- Holds a ball bearing under the nose of a saw gauge's arm, and serves as the nose's foot when someone presses on the gauge.
- Datum: the bearing's seat on the arm; distances are downward unless stated.
- Bearing: bore 6, width 6, inner ring 9 across. Only the inner ring may be clamped; the outer turns.
- Above the seat: 2.0 mm of aluminium with a 6 mm hole, then a 1 mm washer and a thin M5 nut, 2.5 high.
- The saw's table is 8 mm below the seat. The foot must be level with it and must slide without catching.
- Load: 100 N sideways, anywhere on the bearing's width.
- Sawdust; held from below while the nut is tightened.
- Quantity: 3,000 a year.

The head fills the 2 mm between bearing and table exactly, so it is both clamp and foot. At 8.8 mm across it stays inside the 9 mm inner ring. Its edge has a 1 mm radius to slide over joints in the table.

The shoulder is 5.97 mm across for the 6 mm bore and 7.7 long. Bearing and arm add up to 8.0, so the shoulder ends 0.3 short and the nut clamps the ring, not the shoulder. The M5 end reaches 12.5 mm from the head, 1 mm past the nut.

The weakest section is the 3.9 mm thread relief. With 100 N at the bearing's lower edge, 9.3 mm from the relief's far end, where the nut takes hold, it would bend at 930 / 5.8 = 160 MPa even if the arm's hole gave the shoulder no support; the steel yields near 240.

Stainless 303 turns well and doesn't rust on a workshop table. The screwdriver slot, 1.2 wide and 1 deep, leaves half the head's height, and tumbling rounds its edges.

The model, in FreeCAD:

```python
"""Roller screw, z upward. z = 0 under the head, at the bearing's lower face, 6 mm below its seat on the arm."""

import FreeCAD as App
import Part
from FreeCAD import Vector

PLATE_T = 10
ARM_T = 6
RECESS_DEPTH = 4.3
BOSS_H = 0.3
ROLLER_BORE = 6
ROLLER_W = 6
AXLE_HEAD_D, AXLE_HEAD_R = 8.8, 1  # the rounded, tumbled head is the nose's foot when the gauge is pressed
AXLE_HEAD_H = PLATE_T - ARM_T + RECESS_DEPTH - BOSS_H - ROLLER_W  # level with the saw's table
DRIVE_W, DRIVE_DEPTH = 1.2, 1
AXLE_D, SHOULDER_L, AXLE_EDGE = ROLLER_BORE - 0.03, 7.7, 0.1  # the shoulder ends 0.3 short of the arm's top
AXLE_THREAD, AXLE_PITCH, AXLE_L = 5, 0.8, 12.5  # M5


def edges_at(shape, z):
    """Edges that lie at height z."""
    return [e for e in shape.Edges if all(abs(v.Z - z) < 1e-6 for v in e.Vertexes)]


def thread_relief(d, pitch):
    """Diameter and width of the groove between a thread and its shoulder."""
    return round(d - 1.4 * pitch, 1), max(2 * pitch, 1.5)


def threaded_end(d, pitch, length):
    """Relief, thread and chamfer, from a shoulder at z = 0."""
    relief_d, relief_w = thread_relief(d, pitch)
    relief = Part.makeCylinder(relief_d / 2, relief_w)
    thread = Part.makeCylinder(d / 2, length - relief_w, Vector(0, 0, relief_w))
    thread = thread.makeChamfer((d - relief_d) / 2, edges_at(thread, length))
    return relief.fuse(thread)


head = Part.makeCylinder(AXLE_HEAD_D / 2, AXLE_HEAD_H, Vector(0, 0, -AXLE_HEAD_H))
head = head.makeFillet(AXLE_HEAD_R, edges_at(head, -AXLE_HEAD_H))
shoulder = Part.makeCylinder(AXLE_D / 2, SHOULDER_L)
shoulder = shoulder.makeChamfer(AXLE_EDGE, edges_at(shoulder, SHOULDER_L))
end = threaded_end(AXLE_THREAD, AXLE_PITCH, AXLE_L - SHOULDER_L).translated(Vector(0, 0, SHOULDER_L))
screw = head.fuse(shoulder).fuse(end)

drive = Part.makeBox(
    2 * AXLE_HEAD_D, DRIVE_W, DRIVE_DEPTH, Vector(-AXLE_HEAD_D, -DRIVE_W / 2, -AXLE_HEAD_H)
)

result = screw.cut(drive)
Part.show(result)
```
